- Floor of the cabinet of a vacuum drying oven. It ties the side panels to the bars that carry the casters, and the heated chamber stands on it.
- Datum: x from the cabinet's middle, y back from its front.
- Side panels stand on top, on lips from x ±405 to ±430.
- Two bars, 75 wide and 16 thick, lie underneath at x ±351, from y 41 to 721. They should not show from the side.
- The chamber's four feet, 75 x 70, press with 550 N each (224 kg loaded) at x ±336.5, y 205 and 419. They slide on glass laminate pads of the same size, 6 thick, which are glued to the floor and keep the chamber's heat from it. From each foot, a 14 mm sleeve runs down through floor and bar. It moves 2 mm as the chamber heats, and may stand 3 mm off its place.
- Two M5 earth studs point up at x 120 and 240, y 718.
- Room: the cabinet's outline, 860 x 742.
- 300 a year.

The floor has to join panels, bars and feet, and let four sleeves move. I fold it from 2 mm S235 as an upside-down pan, laser cut, which leaves a flat top for the panels and feet.

- **Thin sheet is enough.** Each foot's centre lies over a bar, 14.5 mm from the bar's middle. The bar takes the bending, and the sheet is mainly squeezed between foot and bar.
- **Rims 18 mm deep.** That is the sheet plus the 16 mm bar, so the rims end flush with the bars and hide them. They also stiffen the edges, where the side panels stand 16 mm or more outside the bars.
- **850 x 732 mm**, which sets the plinth back 5 mm from the cabinet's outline all round.
- **Sleeve holes of 24 mm:** 14 + 2 x (2 + 3).

It is powder coated together with the cabinet. The earth studs' places are masked, since paint would insulate them.

CAD program (CadQuery, mm):

```python
"""Base pan, drawn upside down: z runs down from its top face, and y = 0 is the middle of the cabinet's depth."""

import cadquery as cq

BOTH = (-1, 1)

WIDTH = 860
DEPTH = 742
CASTER_H, PLINTH_Z = 82, 100
CORNER_GAP = 0.2
BASE_T, PLINTH_INSET = 2, 5
CHAMBER = 600
WALL = 4
OUTER = CHAMBER / 2 + WALL
RIB_H = 65
RIB_PITCH = 214
RIB_MID_Y = 312
SLEEVE_D = 14
FOOT_ROOM = 5
FOOT_HOLE = SLEEVE_D + 2 * FOOT_ROOM
FOOT_X = OUTER + RIB_H / 2
RISER_Y = 718
EARTH_THREAD = 5
BASE_EARTH_X, COVER_EARTH_X = 240, 120
RIB_YS = [RIB_MID_Y + s * RIB_PITCH / 2 for s in BOTH]


def flange(plane, edge, length, lip, height, t):
    """A flange folded up from the flat's edge; its outer face lies 2 t further out. Above the bend it is as long as the lip."""
    bend = (
        cq.Workplane(plane)
        .moveTo(edge - t, 0)
        .lineTo(edge, 0)
        .tangentArcPoint((edge + 2 * t, 2 * t), relative=False)
        .lineTo(edge + 2 * t, height)
        .lineTo(edge + t, height)
        .lineTo(edge + t, 2 * t)
        .tangentArcPoint((edge, t), relative=False)
        .lineTo(edge - t, t)
        .close()
        .extrude(length / 2, both=True)
    )
    upright = (
        cq.Workplane(plane)
        .center(edge + 1.5 * t, (2 * t + height) / 2)
        .rect(t, height - 2 * t)
        .extrude(lip / 2, both=True)
    )
    return bend.union(upright)


def pan(length, width, t, height):
    """A sheet on z = 0 with flanges all round. The sides close the corners, but for a bend relief"""
    flat_x, flat_y = length - 4 * t, width - 4 * t
    end = flange("XZ", flat_x / 2, flat_y, width - 2 * (t + CORNER_GAP), height, t)
    side = flange("YZ", flat_y / 2, flat_x, length, height, t)
    body = cq.Workplane("XY").box(flat_x, flat_y, t, centered=(True, True, False))
    for piece in (end, side):
        body = body.union(piece).union(piece.rotate((0, 0, 0), (0, 0, 1), 180))
    return body


# The pan's y runs from the back of the cabinet to the front
foot_spots = [(s * FOOT_X, DEPTH / 2 - y) for s in BOTH for y in RIB_YS]
earth_spots = [(x, DEPTH / 2 - RISER_Y) for x in (BASE_EARTH_X, COVER_EARTH_X)]

foot_holes = cq.Workplane("XY").pushPoints(foot_spots).circle(FOOT_HOLE / 2).extrude(BASE_T)
earth_holes = cq.Workplane("XY").pushPoints(earth_spots).circle(EARTH_THREAD / 2).extrude(BASE_T)

result = (
    pan(WIDTH - 2 * PLINTH_INSET, DEPTH - 2 * PLINTH_INSET, BASE_T, PLINTH_Z - CASTER_H)
    .cut(foot_holes)
    .cut(earth_holes)
)
```
